- One side of an open tower, 100 mm wide, on rails 8.5 mm square outside. It joins three square frames and stands on its rail ends. 100 a year.
- Datum: foot end, centreline, outer face. Rails end at 216 mm.
- The square frames fill heights 6.5 to 13.5, 102.5 to 116 and 202.5 to 209.5 mm between the rails, and must be held at those heights.
- Their ears touch the rails 8.5 mm behind the outer face. M3 x 12 screws (head 5.5 across, 3 high) enter them at heights 17.5, 120 and 198.5, 45.75 mm either side of centre. Heights scatter by 0.4 mm; 6 mm of screw must pass the rail; no head may stand proud.
- Tray corners (radius 5) reach 46.5 mm from centre and to 4.5 mm behind the outer face, at heights 31.5 to 34.5, 64.5 to 67.5 and 125 to 128.
- Loads: 50 N sideways on a rail, 30 N on any crosspiece, 80 N down from the top frame.
- Hands must reach inside.

Rails that bend under a grip should have their layers running lengthwise, so I print this as a flat ladder in PETG, lying on its outer face. Only the six screw recesses then need support.

Between levels the rails are angles with 3 mm legs, which clear the tray corners by 1.5 and 0.5 mm. Around the screws they are solid 8.5 mm blocks; the middle one stops at 124 mm, 1 mm under the tray.

Three cross bars, 6 mm high and 4.5 mm deep, lie on the lower two frames and under the top one, and so set their heights. The 80 N from above, spread over 83 mm, gives 830 N mm on 27 mm³: 31 MPa even with free ends. Corners of 6.5 mm radius ease the bars into the rails.

The holes are slots with 0.8 mm of play along the rail, to take the scatter. Recesses 3.2 mm deep hide the heads and leave 6.7 mm of screw beyond the rail.

The model, in build123d:

```python
"""Side frame. A ladder of two rails, lying on its outer face, its length along x."""

from build123d import *

WIDTH = 100  # over the rails, both ways: the section of a CubeSat deployer
RAIL = 8.5  # rail width of the CubeSat standard
LENGTH = 216  # this model's rails, 11 short of the 2U standard
RAIL_WALL = 3  # legs of the angle between the levels
RAIL_AXIS = (WIDTH - RAIL) / 2
RAIL_INSIDE = WIDTH / 2 - RAIL
CROSS_BAR = 6
CROSS_BAR_DEPTH = 4.5
WINDOW_R = 6.5
EDGE = 0.5  # broken edges and lead-ins
END_H, MIDDLE_H = 7, 13.5
BOTTOM_Z, MIDDLE_Z, TOP_Z = 6.5, 102.5, 202.5  # undersides
EAR_H = 8.5
EAR_SCREW = 4  # from the frame's face to the rail screw
RAIL_PLAY = 0.8  # the rails' holes are slots, which take up the scatter of the stacked posts and trays
M3_CLEAR = 3.4
SINK_D, SINK_DEPTH = 5.9, 3.2
RAIL_SCREW_Z = (BOTTOM_Z + END_H + EAR_SCREW, MIDDLE_Z + MIDDLE_H + EAR_SCREW, TOP_Z - EAR_SCREW)

bottom, middle = BOTTOM_Z + END_H, MIDDLE_Z + MIDDLE_H
blocks = [(0, bottom + EAR_H), (MIDDLE_Z, middle + EAR_H - EDGE), (TOP_Z - EAR_H, LENGTH)]
windows = [(bottom + CROSS_BAR, middle), (middle + CROSS_BAR, TOP_Z - CROSS_BAR)]
along = (Align.MIN, Align.CENTER)
with BuildPart() as side:
    with BuildSketch() as web:
        Rectangle(LENGTH, WIDTH, align=along)
        for start, end in [(0, bottom), *windows, (TOP_Z, LENGTH)]:
            with Locations((start, 0)):
                Rectangle(end - start, 2 * RAIL_INSIDE, align=along, mode=Mode.SUBTRACT)
        rounded = (windows[0][0], *windows[1])
        fillet([v for v in web.vertices() if any(abs(v.X - x) < 0.01 for x in rounded)], WINDOW_R)
    extrude(amount=RAIL_WALL)
    with BuildSketch():  # the cross bars
        with Locations((bottom, 0), (middle, 0), (TOP_Z - CROSS_BAR, 0)):
            Rectangle(CROSS_BAR, 2 * RAIL_INSIDE, align=along)
    extrude(amount=CROSS_BAR_DEPTH)
    with BuildSketch():  # the rails' second legs, and solid blocks at the three levels
        with Locations((0, (WIDTH - RAIL_WALL) / 2), (0, -(WIDTH - RAIL_WALL) / 2)):
            Rectangle(LENGTH, RAIL_WALL, align=along)
        for start, end in blocks:
            with Locations((start, RAIL_AXIS), (start, -RAIL_AXIS)):
                Rectangle(end - start, RAIL, align=along)
    extrude(amount=RAIL)
    corners = [e for e in side.edges().filter_by(Axis.X) if abs(e.center().Y) > WIDTH / 2 - 0.01 and e.center().Z < 0.01]
    ends = [e for e in side.edges() if abs(e.center().X - LENGTH / 2) > LENGTH / 2 - 0.01]
    chamfer(corners + ends, EDGE)
    for d, depth in ((M3_CLEAR, RAIL), (SINK_D, SINK_DEPTH)):
        with BuildSketch():
            with Locations(*[(z, s * RAIL_AXIS) for z in RAIL_SCREW_Z for s in (-1, 1)]):
                SlotCenterToCenter(RAIL_PLAY, d)
        extrude(amount=depth, mode=Mode.SUBTRACT)

result = side.part
```
